Inside a power supply, a board at mains voltage lies close to the earthed steel base, and this part insulates the two where less than 2.5 mm of air remains. From the case's front plane, centre and underside, in mm: the board starts at x 26, its underside is at z 8, its top at z 9.6 and its edges at y -39 and 41.75. The floor's top is at z 0.8. The right wall's inner face is at y -42.4. A steel latch leaf lies on it from z 10.75 to 27.75, with its face at y -41.4; when pressed, it moves about 1 mm further in at the board's front corner. Its rivet heads reach y -40.9 at x 47 and 62.5, no lower than z 16.5. Above the leaf, the fan's and the status LED's leads run along the wall, up to z 33.2. Mains parts end at x 139. Two 6 mm standoffs rise at x 31, y -33 and y 12. On the left, the cover's tongues reach in to y 38.7. The fan at the front draws air from the rear, and most of it must not pass under the board. Flame-retardant material is required; 200,000 a year.

The latch leaf's lower edge is 1.15 mm above the board and 2.4 mm outside its edge. When pressed, it comes to about 1.4 mm outside, which leaves 1.8 mm of air, so a solid barrier has to stand between them. The rivet heads are 1.9 mm outside the edge, but 6.9 mm above the board. Polycarbonate film of V0 grade, 0.25 mm thick, takes little of the gap. It is cut flat with a steel rule die and creased.

The film covers the floor from x 25 to 158, well past the last mains part, and stops 0.5 mm short of the tongues. On the right it folds up 0.3 mm outside the board's edge, to z 33.5, so that it also parts the fan's and LED's leads from the mains parts. Two 6.6 mm holes pass the standoffs.

A flap at the front end folds up to the height of the board's underside, from y -20 to 38.2. It stands 1.5 mm ahead of the board's edge and, but for that slot, shuts 58 mm of the board's 81 mm width. About 250 mm² of the 580 mm² under the board stays open. Above the board, the parts leave about 900 mm² free even at the fullest section, so most of the air goes over them, without a separate baffle.

CAD program (OpenSCAD, mm):

```openscad
// Base liner.

$fn = 96;

WIDTH = 86.4;
SHEET = 0.8;
SIDE = WIDTH / 2;
TONGUE_L = 4.5;
LINER_T = 0.25;
LINER_R = 0.5;
LINER_X = [25, 158];
LINER_TOP = 33.5;
BAFFLE_Y = -20;  // the flap at the front end runs from here to the film's left edge
BOARD_Z = 8;
BOARD_NEAR = -39;
BOARD_SCREWS = [[31, -33], [31, 12], [186.5, -30.5], [186.5, 30.5]];
STANDOFF_D = 6;

// outer faces of the two upright legs, and the far edge of the floor
wall = BOARD_NEAR - 0.3 - LINER_T;
edge = SIDE - TONGUE_L - 0.5;
flap = LINER_X[0] - LINER_R - LINER_T;

// Liner sheet lying on the floor from end to back, where it bends up to top.
module bent(back, end, top, length) {
    outer_r = LINER_R + LINER_T;
    centre = [back + outer_r, SHEET + outer_r];
    step = 360 / $fn;

    linear_extrude(height = length)
        polygon([
            [end, SHEET],
            [back + outer_r, SHEET],
            for (a = [270 - step : -step : 180 + step / 2])
                centre + outer_r * [cos(a), sin(a)],
            [back, top],
            [back + LINER_T, top],
            for (a = [180 : step : 270 - step / 2])
                centre + LINER_R * [cos(a), sin(a)],
            [back + outer_r, SHEET + LINER_T],
            [end, SHEET + LINER_T]
        ]);
}

module liner() {
    translate([LINER_X[0], 0, 0])
        rotate([90, 0, 90])
            bent(wall, edge, LINER_TOP, LINER_X[1] - LINER_X[0]);
}

module baffle() {
    translate([0, edge, 0])
        rotate([90, 0, 0])
            bent(flap, LINER_X[0] + 2, BOARD_Z, edge - BAFFLE_Y);
}

module standoffs() {
    for (i = [0 : 1])
        translate(BOARD_SCREWS[i])
            cylinder(h = 2 * SHEET, r = STANDOFF_D / 2 + 0.3);
}

difference() {
    union() {
        liner();
        baffle();
    }
    standoffs();
}
```
